Two sealant components are blended in a bought static mixer, a cartridge 15.9 mm in diameter. This part is the pressure pipe around it.

Datum: the port face of a rotary union; distances run along the pipe's axis.

- Union: port M26 x 1.5, thread 19 mm deep.
- Mixing block: the same port, its face 298 mm away, facing back.
- At each port a sealing lock nut M26 x 1.5, 10 mm high and 36 mm across flats, tightens against the face.
- A bracket with a 38 mm hole and a rubber bush supports the pipe 264 mm from the datum. The bush is pushed on over the pipe's end before the nut.
- Pressure: 320 bar, with frequent starts.
- The cartridge is drawn out for cleaning, after the mixing block is off.
- 100 a year.

Pressure and the cartridge fix the inside: a straight 16 mm bore from end to end, so the mixer slides out. The pipe is turned from thick-walled 42CrMo4 tube and nickel plated.

It is 330 mm long. Each end has 30 mm of M26 x 1.5: 16 mm in the port, 10 mm for the nut and 4 mm to spare, which includes a 3 mm relief groove. With a nut at both ends the pipe needn't come up tight at any particular angle.

Between the shoulders it is 32 mm thick. That leaves 3 mm of rubber all round in the bracket, and the bush passes over the smaller thread.

The groove, 23.5 mm across, is the weakest place. Hoop stress there is 32 x (23.5² + 16²) / (23.5² - 16²) = 87 MPa. The end thrust on each port's thread, 32 MPa on 26 mm, is 17 kN. Part of that is pressure on the pipe's own end face, which doesn't stretch the pipe: the groove is pulled only by the thrust on the 16 mm bore, 6.4 kN, which adds 28 MPa lengthwise. The alloy steel has ample margin for repeated starts.

The model, in OpenSCAD:

```openscad
// Mixer tube, along z toward the mixing block. z = 0 is the shoulder next to the union; the union's port face, the datum, is at z = -14.

$fn = 96;

RELIEF = 3;
MIXER = [32, 16, 270];
MIXER_THREAD = 26;
SEALING_NUT = 10;  // height of the nuts that seal and lock the mixer tube
ENGAGED = 16;      // thread in their ports
MIXER_END = RELIEF + 1 + SEALING_NUT + ENGAGED;

d = MIXER[0];
bore = MIXER[1];
length = MIXER[2];

// A round piece from (diameter, z) points; a third number chamfers that corner.
module lathed(profile) {
    points = [for (p = profile) [p[0] / 2, p[1]]];
    n = len(points);
    corners = [
        for (k = [0 : n - 1])
            let (p = points[k], neighbours = [points[(k + n - 1) % n], points[(k + 1) % n]])
            each (len(profile[k]) > 2
                ? [for (q = neighbours) p + (q - p) / norm(q - p) * profile[k][2]]
                : [p])
    ];
    rotate_extrude() polygon(corners);
}

lathed([
    [bore, -MIXER_END],
    [MIXER_THREAD, -MIXER_END, 1],
    [MIXER_THREAD, -RELIEF],
    [23.5, -RELIEF],
    [23.5, 0],
    [d, 0, 0.5],
    [d, length, 0.5],
    [23.5, length],
    [23.5, length + RELIEF],
    [MIXER_THREAD, length + RELIEF],
    [MIXER_THREAD, length + MIXER_END, 1],
    [bore, length + MIXER_END]
]);
```
